Backbone of a sealed contactor; 20,000 a year. Millimetres from the floor's upper face, centre; X lengthwise, Z up.

- Four M3 studs, 3.2 knurls: X ±27, Y ±8.5, clamped to base bosses at Z 33.4.
- Magnet: 45 long over iron ends, M3 screws at Z 19.2. Flux must pass only through its armature. Two 2 mm dowels locate the left end: Y ±6.5, Z 19.2, spacing varies.
- Armature saddle, 22.5 wide, on two 3.2 knurled pivot pins at Z 14.5. Its adjustable rest: X −14, Z 1.
- Carrier rail: 4 wide, underside Z 30.2, sliding between X −26.5 and 26; loaded from above.
- Return spring, 3 inside: seat X 31.2, Z 37.5.
- M2 can screws: Z 37.8, Y −8.5 right, +8.5 left; can seats X ±32.49.
- Lined can: 26.58 wide inside, bottom Z −1.49.
- Shock: 75 g on 215 g.

The frame touches both ends of the magnet, so steel would carry flux past the armature. Brass does not. One 1.21 mm strip, cut and bent in a progressive die and nickelled, forms floor, legs, feet and end tabs.

Ears 22.9 mm apart clear the saddle by 0.19 mm a side and fit the can at 25.3 mm outside. Pivot and dowel holes are reamed in one jig after bending. One dowel gets a round hole, the other a level slot 2.5 mm long: both fix height, and the slot absorbs spacing error.

Slots 4.3 mm wide, open at the top, guide the rail. An upright shock puts 0.215 x 736/2 = 79 N on each end. Beside the slot this gives 79 x 3.9/4.56 = 68 MPa.

A tongue cut from the floor stops the armature and is bent to set its gap. A half-sheared peg centres the return spring. Collars deepen the M2 threads to 2.1 mm, about five turns instead of three.

The part in CadQuery (millimetres):

```python
"""Frame. A hat of non-magnetic sheet; its origin lies on its floor, under the pivot."""

from math import asin, atan2, cos, hypot, radians, sin, tan
import cadquery as cq

LENGTH = 67
CAN_H = 43.3
CAN_SCREW_Z = 40
CAN_T = 0.61
RIM_GAP = 0.2
DIMPLE_H = 0.4
DIMPLE_PLAY = 0.1
WALL_X = LENGTH / 2 - CAN_T
SPIGOT_H = 1.5
BOSS_H = 6.4
BASE_Z = CAN_H + RIM_GAP - SPIGOT_H
STUD_X = 27
STUD_Y = 8.5
STUDS = [(x, y) for x in (-STUD_X, STUD_X) for y in (-STUD_Y, STUD_Y)]
STROKE = 2
PEG_H = 0.6
FRAME_T, FRAME_R, FRAME_W, FRAME_Z, LEG_X = 1.21, 1, 19, 2.2, 22.5
FOOT_W, SHOULDER_Z, GUIDE_END, STUD_HOLE_D, TAB_SINK_D = 23, 28, 27.5, 3.03, 2.3
EAR_Y, EAR_W, EAR_R, EAR_OVER, TAB_TOP, COLLAR_H, EDGE_R = 11.45, 12, 5, 4, 42.5, 0.9, 1
TONGUE_X, TONGUE_W, TONGUE_DEG, TONGUE_SLOT = -9, 6, 11, 1.3
TAB_X = WALL_X - DIMPLE_H - DIMPLE_PLAY
FOOT_Z = BASE_Z - BOSS_H
IRON_T = 2.66
RESIDUAL = 0.06
SCREW_HOLE_D = 3.3
DOWEL_Y = 6.5
DOWEL_FREE = 2.03
DOWEL_SLOT_L = 2.5  # the rear dowel's seat in the frame takes up the scatter of their distance
CORE_Z = 21.4
PIVOT_Z = 16.7  # the armature under the pivot balances the carrier and bridges over it
ARMATURE_DROP = PIVOT_Z - (FRAME_Z + IRON_T + RESIDUAL)  # from the pivot to the armature's underside
CARRIER_Z = 33.2
SPINE_W = 4
SLIDE_PLAY = 0.3
RAIL_DROP = 0.8
DRIVE_X = 1
DRIVE_Z = 33.6
RETURN_Z = 39.7
RETURN_PEG_D = 2.6
GUIDE_W, GUIDE_Z = SPINE_W + SLIDE_PLAY, CARRIER_Z - RAIL_DROP - SLIDE_PLAY / 2
LEVER = DRIVE_Z - PIVOT_Z
TILT = asin((DRIVE_X + STROKE) / hypot(DRIVE_X, LEVER)) - atan2(DRIVE_X, LEVER)
TONGUE_RISE = PIVOT_Z - FRAME_Z - ARMATURE_DROP / cos(TILT) + TONGUE_X * tan(TILT)  # room under the open armature at its root
TONGUE_L = TONGUE_RISE * cos(TILT) / sin(radians(TONGUE_DEG) + TILT)
FRAME_HALF = [(LEG_X + FRAME_T / 2, -FRAME_T / 2), (LEG_X + FRAME_T / 2, FOOT_Z - FRAME_Z - FRAME_T / 2),
              (TAB_X - FRAME_T / 2, FOOT_Z - FRAME_Z - FRAME_T / 2), (TAB_X - FRAME_T / 2, TAB_TOP - FRAME_Z)]


def u_line(inside, t, top):
    side = inside + t / 2
    return [(-side, top), (-side, -t / 2), (side, -t / 2), (side, top)]


EAR_LINE = u_line(EAR_Y, FRAME_T, PIVOT_Z - FRAME_Z + EAR_OVER)


def bent(section, line, t, r):
    """Section of sheet t thick along its middle line, with bends of inside radius r."""
    angles = [atan2(y1 - y0, x1 - x0) for (x0, y0), (x1, y1) in zip(line, line[1:])]
    # Ends of the straight runs, each with its direction
    ends = [(*line[0], angles[0])]
    for (x, y), a, b in zip(line[1:-1], angles, angles[1:]):
        d = (r + t / 2) * abs(tan((b - a) / 2))
        ends += [(x - d * cos(a), y - d * sin(a), a), (x + d * cos(b), y + d * sin(b), b)]
    ends.append((*line[-1], angles[-1]))
    left = [(x - t / 2 * sin(a), y + t / 2 * cos(a)) for x, y, a in ends]
    right = [(x + t / 2 * sin(a), y - t / 2 * cos(a)) for x, y, a in reversed(ends)]

    section = section.moveTo(*left[0])
    for i, point in enumerate(left[1:] + right):
        # runs and bends alternate along either side
        if i % 2 == 0 or i == len(left) - 1:
            section = section.lineTo(*point)
        else:
            section = section.tangentArcPoint(point, relative=False)
        if i == len(left) - 1:
            break
    for i, point in enumerate(right[1:]):
        if i % 2 == 0:
            section = section.lineTo(*point)
        else:
            section = section.tangentArcPoint(point, relative=False)
    return section.close()


foot, slope = FOOT_Z - FRAME_Z, radians(TONGUE_DEG)
frame = bent(cq.Workplane("XZ"), [(-x, z) for x, z in FRAME_HALF[::-1]] + FRAME_HALF,
             FRAME_T, FRAME_R).extrude(FOOT_W / 2, both=True)

# Narrow legs, and the slots that guide the carrier's rail
step = (FOOT_W - FRAME_W) / 2
narrowing = (
    cq.Workplane("YZ")
    .polyline([(FRAME_W / 2, -FRAME_T), (FOOT_W / 2, -FRAME_T), (FOOT_W / 2, SHOULDER_Z - FRAME_Z + step),
               (FRAME_W / 2, SHOULDER_Z - FRAME_Z)])
    .close()
    .extrude(WALL_X, both=True)
)
guide = (
    cq.Workplane("XY", origin=(0, 0, GUIDE_Z - FRAME_Z))
    .rect(2 * GUIDE_END, GUIDE_W)
    .extrude(BASE_Z - GUIDE_Z)
)
frame = frame.cut(narrowing).cut(narrowing.mirror("XZ")).cut(guide)
frame = frame.edges("|X").edges(">Z").fillet(EDGE_R)

# Pivot ears
ears = (
    bent(cq.Workplane("YZ"), EAR_LINE, FRAME_T, FRAME_R)
    .extrude(EAR_W / 2, both=True)
    .edges("|Y").edges(">Z").fillet(EAR_R)
)
pivot_hole = (
    cq.Workplane("XZ", origin=(0, 0, PIVOT_Z - FRAME_Z))
    .circle(STUD_HOLE_D / 2)
    .extrude(EAR_Y + 2 * FRAME_T, both=True)
)
frame = frame.union(ears).cut(pivot_hole)

# The tongue is the armature's back stop
tongue_slot = (
    cq.Workplane("XY", origin=(TONGUE_X - TONGUE_L / 2, 0, 0))
    .box(TONGUE_L + 2 * TONGUE_SLOT, TONGUE_W + 2 * TONGUE_SLOT, 2 * FRAME_T)
)
tongue = bent(cq.Workplane("XZ", origin=(TONGUE_X, 0, -FRAME_T / 2)),
              [(TONGUE_SLOT, 0), (0, 0), (-TONGUE_L * cos(slope), TONGUE_L * sin(slope))],
              FRAME_T, FRAME_R).extrude(TONGUE_W / 2, both=True)
frame = frame.cut(tongue_slot).union(tongue)

screw_holes = (
    cq.Workplane("YZ", origin=(0, 0, CORE_Z - FRAME_Z))
    .circle(SCREW_HOLE_D / 2)
    .extrude(WALL_X, both=True)
)
# A hole and a level slot take the upper pole's dowels
dowel_seats = (
    cq.Workplane("YZ", origin=(-LEG_X, 0, CORE_Z - FRAME_Z))
    .pushPoints([(-DOWEL_Y, 0)]).circle(DOWEL_FREE / 2)
    .pushPoints([(DOWEL_Y, 0)]).slot2D(DOWEL_SLOT_L, DOWEL_FREE)
    .extrude(-FRAME_T)
)
stud_holes = (
    cq.Workplane("XY", origin=(0, 0, foot))
    .pushPoints(STUDS)
    .circle(STUD_HOLE_D / 2)
    .extrude(2 * FRAME_T, both=True)
)
frame = frame.cut(screw_holes).cut(dowel_seats).cut(stud_holes)

for side in (-1, 1):  # collars, tapped M2 for the can screws
    tab = cq.Workplane(cq.Plane(origin=(side * TAB_X, -side * STUD_Y, CAN_SCREW_Z - FRAME_Z),
                                xDir=(0, 1, 0), normal=(side, 0, 0)))
    collar = tab.circle(1 + FRAME_T / 2).extrude(-(FRAME_T + COLLAR_H))
    frame = frame.union(collar).copyWorkplane(tab).cskHole(2, TAB_SINK_D, 90, FRAME_T + COLLAR_H)

# A half-sheared peg seats the return spring
peg = (
    cq.Workplane("YZ", origin=(TAB_X - FRAME_T, 0, RETURN_Z - FRAME_Z))
    .circle(RETURN_PEG_D / 2)
    .extrude(-PEG_H)
)
frame = frame.union(peg).cut(peg.translate((FRAME_T, 0, 0)))

result = frame
```
